- Place: on top of a 2.5 mm steel lid, at each rear corner of a robot's cable tray. Left and right use the same piece.
- Job: spread the corner screw's clamping force over the lid and its 1 mm gasket, and leave no screw head standing up where cables drag across.
- Screw: M4 cap screw, head 7 mm across and 4 mm high, pulled to about 2 kN.
- The screw's axis is 7 mm from the lid's rear edge and 6 mm from its side edge. The tray's outer walls are 10 and 9 mm from the axis.
- Painted surroundings, welding dust. 600 a year.

Under its own head the screw would press on a ring 7 mm across. An 18 x 18 mm block carries the same 2 kN on about 300 mm², less than 7 MPa on average, and reaches inward over the gasket. The screw pulls off centre, so the outer corner bears with about 18 MPa and the inner corner hardly at all. That is still far below the nearly 90 MPa under a bare head.

The hole is 2.5 mm off centre toward both outer edges. The block thus ends 6.5 mm outside the screw, within the tray's walls, and reaches 11.5 mm inward. Because the offset is equal both ways, a quarter turn makes the same piece fit the other corner.

It is 8 mm high: 4 mm under the head and a counterbore 8 mm wide and 4 mm deep, so the head ends flush. Corners have a 2 mm radius. Sharp top edges would chafe the cables that drag across, so they have a 1 mm round all the way about, which leaves 1.5 mm of flat beside the counterbore. Milling from 6061 bar is quick at this size and needs no tooling.

CAD program (FreeCAD, mm):

```python
"""Lid corner block."""

import FreeCAD as App
import Part
from FreeCAD import Vector

CLEAR = {3: 3.4, 4: 4.5, 5: 5.5, 6: 6.6, 8: 9, 10: 11}
LID_BLOCK, LID_BLOCK_CORNER, LID_BLOCK_SCREW = (18, 18, 8), 2, (-2.5, -2.5)  # on each rear corner
LID_BLOCK_ROUND = 1  # of the top edges, where cables drag across
LID_BLOCK_SEAT, LID_BLOCK_SPOT = 4, 8  # height of the lid screw's seat, diameter of its counterbore

length, width, height = LID_BLOCK
corner = Part.makeBox(length, width, height, Vector(-length / 2, -width / 2, 0))
upright = [e for e in corner.Edges if abs(e.CenterOfMass.z - height / 2) < 1e-6]
corner = corner.makeFillet(LID_BLOCK_CORNER, upright)
top = [e for e in corner.Edges if abs(e.CenterOfMass.z - height) < 1e-6]
corner = corner.makeFillet(LID_BLOCK_ROUND, top)

# lid screw
hole = Part.makeCylinder(CLEAR[4] / 2, height + 2, Vector(*LID_BLOCK_SCREW, -1))
counterbore = Part.makeCylinder(LID_BLOCK_SPOT / 2, height, Vector(*LID_BLOCK_SCREW, LID_BLOCK_SEAT))
corner = corner.cut(hole).cut(counterbore)

result = corner
Part.show(result)
```
